Every pivot of a two-finger gripper starts from this part. Origin: midway between the two crank axes, which lie at x ±13.5; y points forward.

- Servo below: its round boss, 12.95 mm, at x 13.5 sets the driven crank's axis. Four M3 spacers carry it at x 27.5 and −20.5, y ±5.
- Idle crank: a steel bush with a 4.525 mm spigot, pressed in at x −13.5.
- Guide links: brass hubs with 8.025 mm shanks, pressed in at x ±5.5, y 18.5.
- Mount: two M3 screws at x ±6, y −19.5.

The cranks are geared together with 0.15 mm backlash. A guide pivot's error shows six times at the fingertips. The fingers sweep at this part's own level, so stay behind y 26 and, outside x ±13.5, within 26 mm of the nearer crank axis. Worst load is 500 g, 70 mm ahead of the crank axes. 3,000 a year.

Pivot positions matter most here. A 0.05 mm error already means 0.3 mm at the fingertips, so a laser-cut hole alone will not do. The outline is cut from 2 mm 5052 sheet. Then the servo's seat and the three pivot holes are drilled and reamed in one jig, to a position of 0.05 mm.

The 13 mm bore takes the servo's boss directly. That fixes the gear centres at 27 mm without relying on the spacer screws, which sit in loose 3.4 mm holes.

The outline follows the holes: arms out to the servo's spacers, a 22 mm wide nose round the guide hubs, and a 21 mm tail for the mount. The nose ends at y 24, inside the fingers' sweep.

The nose is the weakest place. Across the two guide holes only 6 mm of width remain. If the guide links carry the 500 g alone, 51.5 mm ahead of these holes, it gives about 63 MPa there, a third of the sheet's yield strength. The tail comes next. Across the row of screw holes 14.2 mm of width remain, and 500 g gives about 50 MPa there. Two 4 mm holes lie on the centreline.

CAD program (FreeCAD, mm):

```python
"""Palm."""

import FreeCAD as App
import Part
from FreeCAD import Vector

SHEET = 2
CLEAR = {2: 2.4, 2.5: 2.9, 3: 3.4, 4: 4.5}
PALM_BOLTS = [(x, -19.5) for x in (-6, 6)]
MODULE = 1.5
TEETH = 18
CRANK_X = MODULE * TEETH / 2
GUIDE_AT = (-8, 18.5)  # guide pivot from crank pivot, on palm and finger alike
EYE_HOLE = 4.5
PIVOT_HUB_HOLE = 8
GRIP_SERVO_HOLES = [(x, y) for x in (-14, 34) for y in (-5, 5)]  # standard servo, 48 x 10
GRIP_BOSS = 13  # the boss round the servo's shaft sits in a reamed bore of the palm, and so fixes the gears' centres


def holes(points, d):
    return [Part.makeCylinder(d / 2, SHEET, Vector(x, y, -SHEET)) for x, y in points]


GUIDE_PIVOTS = [(side * (CRANK_X + GUIDE_AT[0]), GUIDE_AT[1]) for side in (1, -1)]
PALM_POSTS = [(CRANK_X - x, y) for x, y in GRIP_SERVO_HOLES]
PALM_BORES = [((CRANK_X, 0), GRIP_BOSS), ((-CRANK_X, 0), EYE_HOLE), *[(at, PIVOT_HUB_HOLE) for at in GUIDE_PIVOTS]]

nose = GUIDE_AT[1] + 5.5
outline = [(-10.5, -24), (10.5, -24), (10.5, -17), (20, -13.5), (25, -9.5), (32, -9.5), (32, 9.5), (25, 9.5), (20, 13.5),
           (11, 15), (11, nose), (-11, nose), (-11, 15), (-17, 9.5), (-25, 9.5), (-25, -9.5), (-17, -9.5), (-10.5, -17)]
wire = Part.makePolygon([Vector(x, y, -SHEET) for x, y in outline + outline[:1]])
p = Part.Face(wire).extrude(Vector(0, 0, SHEET))
p = p.makeFillet(3, [e for e in p.Edges if e.BoundBox.ZLength > SHEET / 2])

cutters = holes([(0, 11.5), (0, -12)], 4) + holes(PALM_BOLTS + PALM_POSTS, CLEAR[3])
for at, d in PALM_BORES:
    cutters += holes([at], d)

result = p.cut(cutters)
Part.show(result)
```
